Main plate of a router's sliding table, 750 × 1,460 to suit the skirts, 12 × 55, welded under its rim. Origin at the middle of its underside, y lengthwise. What meets it:

- guide blocks below at ±270, ±450, each four M8 on 40 × 40, screwed from above through a riser 41 high, welded under the plate and then faced
- drive yoke below: M12 at x ±170 and ±210, y 0; its braces: M10 at x ±220, y −200 and −240; all against pads 8 thick, welded and faced like the risers
- deck above: M8 into the plate at x ±50 and ±335, y −560, 130 and 600
- jig slats: M10 into the plate at x ±290, y −660 and −320
- tool rack, on one of the tables: M10 into the plate at x ±270, y 690

The slats share 250 kg, at worst evenly. The front one may sink 0.1 mm. 48 a year.

The front slat stands 210 beyond the guide blocks and carries half the load, 1.23 kN. That bends the plate with 258 N m. A bare 15 mm plate would sink about 0.45 mm there. With the skirts under its long sides the section has 2.0e6 mm⁴, some nine times as much, and sinks 0.05. So I leave the plate at 15 and let the skirts do the work.

The thickness also gives the deck's M8 nearly two diameters of thread and the M10, which reach 10 deep, one, so nothing needs nuts underneath. Screws for blocks, yoke and braces pass down through clearance holes of 9, 13.5 and 11, and can be reached from above.

It is laser cut from S235, then drilled and tapped in a jig. Both tables get the tool rack's holes, to keep one drawing. Corners have R2 and the outline is broken.

The model, in FreeCAD:

```python
"""Table plate. The origin is at the middle of its underside."""

import FreeCAD as App
import Part
from FreeCAD import Vector


def grid(xs, ys):
    return [(x, y) for x in xs for y in ys]


def both(v, about=0):
    return (about - v, about + v)


def around(centres, spots):
    return [(x + u, y + v) for x, y in centres for u, v in spots]


CLEAR = {3: 3.4, 5: 5.5, 6: 6.6, 8: 9, 10: 11, 12: 13.5, 16: 17.5, 20: 22}  # ISO 273, medium
EDGE_BREAK, CORNER_R = 0.5, 2  # on cut edges and corners that a hand meets
GUIDE = {35: dict(w=34, h=29, top=55, wide=70, long=112, holes=50, deep=12), 30: dict(w=28, h=26, top=45, wide=60, long=98, holes=40, deep=10)}
Y_RAIL_XS = both(270)
Y_BLOCK_YS = both(450)
TABLE_W = 750
TABLE_L = 1460
TABLE_T = 15
YOKE_FOOT_X, YOKE_PITCH = 190, 40
YOKE_BOLTS = [(x, 0) for foot in both(YOKE_FOOT_X) for x in both(YOKE_PITCH / 2, foot)]
GUSSET_XS = both(220)
GUSSET_REACH = 220
GUSSET_BOLTS = grid(GUSSET_XS, both(YOKE_PITCH / 2, -GUSSET_REACH))
JIG_Y, SLAT_YS, SLAT_BOLT_XS = -490, both(170), both(290)
SLAT_BOLTS = grid(SLAT_BOLT_XS, [JIG_Y + y for y in SLAT_YS])
DECK_BOLTS = grid((-335, -50, 50, 335), (-560, 130, 600))
RACK_AT = 690
RACK_BOLTS = grid(both(270), [0])


def circles(d, spots):
    return [Part.makeCylinder(d / 2, TABLE_T, Vector(x, y, 0)) for x, y in spots]


def break_outline(plate):
    """Rounds the corners of a plate, and chamfers its outline on both faces."""
    corners = [e for e in plate.Edges if e.BoundBox.ZLength > TABLE_T / 2]
    plate = plate.makeFillet(CORNER_R, corners)
    outline = [e for e in plate.Edges if e.BoundBox.ZLength < TABLE_T / 2]
    return plate.makeChamfer(EDGE_BREAK, outline)


def block_holes(size, centres):
    return around(centres, grid(both(GUIDE[size]["holes"] / 2), both(GUIDE[size]["holes"] / 2)))


TABLE_BOLTS = block_holes(30, grid(Y_RAIL_XS, Y_BLOCK_YS))
TOOL_RACK_BOLTS = around([(0, RACK_AT)], RACK_BOLTS)

plate = break_outline(Part.makeBox(TABLE_W, TABLE_L, TABLE_T, Vector(-TABLE_W / 2, -TABLE_L / 2, 0)))

holes = circles(CLEAR[8], TABLE_BOLTS)
holes += circles(CLEAR[12], YOKE_BOLTS)
holes += circles(CLEAR[10], GUSSET_BOLTS)
holes += circles(8, DECK_BOLTS)
holes += circles(10, SLAT_BOLTS + TOOL_RACK_BOLTS)

result = plate.cut(holes)
Part.show(result)
```
